We need the adjustable middle of a tension link. The link holds a drone's folding arm open, and runs from a fixed pin to a pin in an over-centre handle, 83 mm away when closed.

Measured from the fixed pin's axis along the link:
- an M4 rod comes from the fixed pin and ends at 46 mm; a lock nut 3.2 mm thick runs on it
- the handle's pin has a flat at 80 mm, square to the link; an M4 screw comes through the pin and reaches 6 mm past the flat

Your part connects the two. The fitter sets its place on the rod until the closed link pulls 2 kN, then locks it. It passes through a slot 8.6 mm wide, from which the link swings out once the handle is open, and the opened handle comes to rest against it. It works outdoors, in spray and wash water. 8,000 a year.

A spanner has to turn this part, and a narrow slot has to take it, so I start from hexagon bar, 7 mm across flats. Its corners measure 8.1 mm and pass the 8.6 mm slot. That leaves 0.8 mm beside each flat, too little for a spanner's jaws, so the fitter swings the link out of the slot to turn it. No milling is needed: the bar is sawn, faced to 45 mm and tapped M4 at both ends.

The rod's end is tapped 15 mm deep. With the far face on the handle pin's flat, the rod enters 11 mm, which leaves 4 mm for setting the pull. The other thread is 10 mm deep for the screw's 6 mm.

Round a 4 mm thread, 30 mm² of steel remain, so 2 kN gives 67 MPa. The M4 rod is the weaker piece. Stainless 420 resists the spray, and hardening keeps the flats sharp under the spanner and the handle's knocks.

The model, in build123d:

```python
"""Latch stud. X runs along the link from the face that the rod enters, 35 mm from the fixed pin's axis."""

import math
from build123d import *

STUD_LENGTH = 45
STUD_HEX = 7
ROD_D = 4
PORT_D = 33
PORT_PITCH = 2
PITCH = {2.5: 0.45, 3: 0.5, 4: 0.7, 5: 0.8, 6: 1, 8: 1.25, PORT_D: PORT_PITCH}
CUT = Mode.SUBTRACT
ALONG_X = Plane.YZ  # sketches in y and z


def tan(degrees):
    return math.tan(math.radians(degrees))


def outline(points, inset=0):
    """A face through corners (x, y) or (x, y, radius), drawn in by inset."""
    if sum(a[0] * b[1] - b[0] * a[1] for a, b in zip(points, [*points[1:], points[0]])) < 0:
        points = points[::-1]
    corners, edges, ends = [Vector(p[0], p[1]) for p in points], [], []
    for k, corner in enumerate(corners):
        come, go = (corner - corners[k - 1]).normalized(), (corners[(k + 1) % len(corners)] - corner).normalized()
        turn = math.atan2(come.cross(go).Z, come.dot(go))
        corner += Vector(0, 0, 1).cross(come + go).normalized() * (inset / math.cos(turn / 2))
        r = points[k][2] if len(points[k]) > 2 else 0
        r = r and max(r - math.copysign(1, turn) * inset, 0.8)
        reach = r * abs(math.tan(turn / 2))
        ends.append((corner - come * reach, corner + go * reach, come))
    for (_, last, _), (first, second, way) in zip([ends[-1], *ends], ends):
        if (first - last).length > 1e-5:
            edges.append(Edge.make_line(last, first))
        if (second - first).length > 1e-5:
            edges.append(Edge.make_tangent_arc(first, way, second))
    return Face(Wire(edges))


def cone(x, y, d, start, end, draft=0, on=Plane.XY):
    base = Plane(on.from_local_coords((x, y, start)), x_dir=on.x_dir, z_dir=on.z_dir * (end - start))
    height = abs(end - start)
    return Solid.make_cone(d / 2, d / 2 - height * tan(draft), height, base) if draft else Solid.make_cylinder(d / 2, height, base)


def revolved(profile, on=Plane.XY):
    """A profile of (radius, height) revolved about a plane's normal."""
    return on.location * Solid.revolve(Plane.XZ.location * outline(profile), 360, Axis.Z)


def bosses(places, d, start, end, draft=0, on=Plane.XY, mode=Mode.ADD):
    add([cone(x, y, d, start, end, draft, on) for x, y in places], mode=mode)


def spin(profile, on=Plane.XY, mode=Mode.ADD):
    add(revolved(profile, on), mode=mode)


def hole(at, along, d, depth, **more):
    """A drilled hole. more: flat (its bottom), ream, sink (a countersink's diameter)."""
    return dict(at=Vector(at), along=Vector(along).normalized(), d=d, depth=depth, **more)


def tapped(at, along, size, depth):
    return hole(at, along, size - PITCH[size], depth + 3 * PITCH[size], tap=size, tap_depth=depth)


def drill(holes):
    for h in holes:
        r, entry = h["d"] / 2, Plane(h["at"], z_dir=h["along"])
        lead = -h.get("lead", 1.5)
        spin([(0, lead), (r, lead), (r, h["depth"]), (0, h["depth"] + (0 if h.get("flat") else r / tan(59)))], entry, CUT)
        if "tap" in h:
            bosses([(0, 0)], h["tap"], lead, h["tap_depth"], on=entry, mode=CUT)
        if "sink" in h:
            spin([(0, 0), (h["sink"] / 2, 0), (0, h["sink"] / 2)], entry, CUT)


FORE = (1, 0, 0)
AFT = (-1, 0, 0)
STUD_HOLES = [tapped((0, 0, 0), FORE, ROD_D, 15), tapped((STUD_LENGTH, 0, 0), AFT, 4, 10)]

with BuildPart() as stud:
    with BuildSketch(ALONG_X):
        RegularPolygon(STUD_HEX / 2, 6, major_radius=False)
    extrude(amount=STUD_LENGTH)
    drill(STUD_HOLES)

result = stud.part
```
